Two flat plates clamp the four arm roots of a toy quadcopter between them, and this is the upper one, lying on root tails 21 mm wide; 50,000 are needed a year. Measured from the rotors' middle, x aft, it is fixed to the front tails (11.5° off straight sideways) at (-120.9, ±13.2) and (-110, ±29.7), to the rear tails (28° off straight aft) at (-65.5, ±29.7) and (-46.5, ±23.9), and to the body at (-97, ±19) and (-73, ±19), and it carries canopy posts at (-100, ±27.2), each with a 2 mm locating pin 3.8 mm ahead. Supports up to 4.5 mm thick rise past it at (-85, ±15.5), (-104, 0) and (-79, 0), leads rise through a way 6.6 mm wide at each tail's outer end, a plastic lead well fills y ±11.6 aft of x -56.3, and a rotor's 2.9 N lift puts about 50 N into the plate at each rear root.

All the neighbours meet this piece in one plane, so a flat stamping does the job: 1 mm aluminium 5052-H32, about 87 × 83 mm, outline and holes cut in a press.

An ear covers each root tail. The ear is notched 7 mm wide from its outer end, so the leads can rise without crossing a metal edge under load. Beside that notch and one screw hole, 11.8 mm² of section is left. The 50 N gives about 4 MPa there, so thickness is set by handling and flatness rather than strength.

The waist is cut in to y ±12 between x -90 and -80, which lets the two outer board supports pass outside it. The two middle supports pass 6 mm square windows. The rear edge steps forward to x -57.1, 0.8 mm clear of the lead well.

All 16 holes are 2.2 mm, for 2 mm screws and for the posts' pins, so one punch size serves them. There is one more window near the nose, 8 × 13 mm.

CAD program (CadQuery, mm):

```python
"""Upper centre plate."""

import math

import cadquery as cq

CLEAR = 2.2
ARM_Z = 113
ROTOR_X, FRONT_Y, REAR_Y = 140, 142, 131
FRONT_SWEEP, REAR_SWEEP = 101.5, 28  # from the tail direction
FRONT_TUBE = 66
REAR_TUBE = 165
TUBE_IN = 18
SLEEVE_L = 22
TAIL_HALF = 10.5
TAIL_NEAR, TAIL_FAR, TAIL_SIDE = 28, 42, 7
WIRE_WAY = 6.6
NECK_X = -58
PLATE_T = 1
FRAME_POSTS = [(x, y) for x in (-97, -73) for y in (-19, 19)]
NOTCH_HALF = 10.2
WELL_X = -55
WELL_WALL = 1.3
PLATE_BACK = WELL_X - WELL_WALL - 0.8
CANOPY_POSTS = [(-100, -27.2), (-100, 27.2)]
POST_KEY = -3.8
BOARD_RESTS = (-104, -79)
ARMS = [
    ("front left", -1, (-ROTOR_X, -FRONT_Y), -FRONT_SWEEP, FRONT_TUBE, -1, 64),
    ("front right", 1, (-ROTOR_X, FRONT_Y), FRONT_SWEEP, FRONT_TUBE, 1, 60),
    ("rear right", 1, (ROTOR_X, REAR_Y), REAR_SWEEP, REAR_TUBE, -1, 47),
    ("rear left", -1, (ROTOR_X, -REAR_Y), -REAR_SWEEP, REAR_TUBE, 1, 54),
]
SIDES = [arm[1] for arm in ARMS]
PODS = [cq.Location((*place, ARM_Z), (0, 0, way)) for _, _, place, way, *_ in ARMS]
TUBES = [pod * cq.Location((NECK_X + TUBE_IN - arm[4], 0, 0)) for pod, arm in zip(PODS, ARMS)]
SOCKETS = [tube * cq.Location((TUBE_IN, 0, 0)) for tube in TUBES]


def spot(place, x=0, y=0, z=0):
    return (place * cq.Location((x, y, z))).toTuple()[0]


def both_sides(half):
    """The outline of a symmetric piece from the corners of its right half, front to back."""
    return [(x, -y, *more) for x, y, *more in half] + half[::-1]


UPPER_SCREWS = [spot(s, x, y * side)[:2] for x, y in ((-TAIL_FAR, TAIL_SIDE), (-TAIL_NEAR, -TAIL_SIDE)) for s, side in zip(SOCKETS, SIDES)]
UPPER_PLATE_HOLES = UPPER_SCREWS + FRAME_POSTS + CANOPY_POSTS + [(x + POST_KEY, y) for x, y in CANOPY_POSTS]
UPPER_PLATE_WINDOWS = [(-116, 0, 8, 13, 2), *((x, 0, 6, 6, 2) for x in BOARD_RESTS)]  # x, y, length, width, corner radius


def outline(corners):
    """A closed outline through corners (x, y, radius)."""
    points = [cq.Vector(x, y, 0) for x, y, _ in corners]
    arcs = []
    for i, (point, corner) in enumerate(zip(points, corners)):
        radius = corner[2]
        back = (points[i - 1] - point).normalized()
        ahead = (points[(i + 1) % len(points)] - point).normalized()
        half_angle = back.getAngle(ahead) / 2
        reach = radius / math.tan(half_angle)
        middle = point + (back + ahead).normalized() * (radius / math.sin(half_angle) - radius)
        arcs.append([(p.x, p.y) for p in (point + back * reach, middle, point + ahead * reach)])

    wire = cq.Workplane("XY").moveTo(*arcs[-1][2])
    for start, middle, end in arcs:
        wire = wire.lineTo(*start).threePointArc(middle, end)
    return wire.close()


def centre_plate_outline(notched):
    """The outline of a centre plate, with an ear over each socket's tail; the upper plate's ears are notched for the leads."""
    ears = []
    for socket in SOCKETS[1:3]:
        edge, way = -SLEEVE_L - 0.6, WIRE_WAY / 2 + 0.2
        notch = [(edge, way, 1), (-32, way, 1.5), (-32, -way, 1.5), (edge, -way, 1)] if notched else []
        ears.append([(*spot(socket, x, y)[:2], r) for x, y, r in [(edge, TAIL_HALF, 1.5), *notch, (edge, -TAIL_HALF, 1.5)]])
    waist = [(-106, 29.9, 1), (-96, 29.9, 2), (-90, 12, 2), (-80, 12, 2), (-76.5, 24, 2), (-71.4, 30, 2)] if notched else [(-103.5, 12, 3), (-68, 12, 3), (-69.4, 29.6, 2)]
    well = NOTCH_HALF + WELL_WALL + 1.2
    rear = [(-47.4, 19.4, 1), (-47.4, well, 1.5), (PLATE_BACK, well, 1.5)] if notched else [(-47.4, 19.4, 1), (PLATE_BACK, well, 2)]
    return both_sides([(-125.4, 15, 5), *ears[0], *waist, *ears[1], *rear])


notched = True
windows = UPPER_PLATE_WINDOWS
holes = UPPER_PLATE_HOLES

plate = outline(centre_plate_outline(notched)).extrude(PLATE_T)
for x, y, length, width, radius in windows:
    plate = plate.cut(
        cq.Workplane("XY").center(x, y).rect(length, width).extrude(PLATE_T).edges("|Z").fillet(radius)
    )
plate = plate.cut(cq.Workplane("XY").pushPoints(holes).circle(CLEAR / 2).extrude(PLATE_T))

result = plate
```
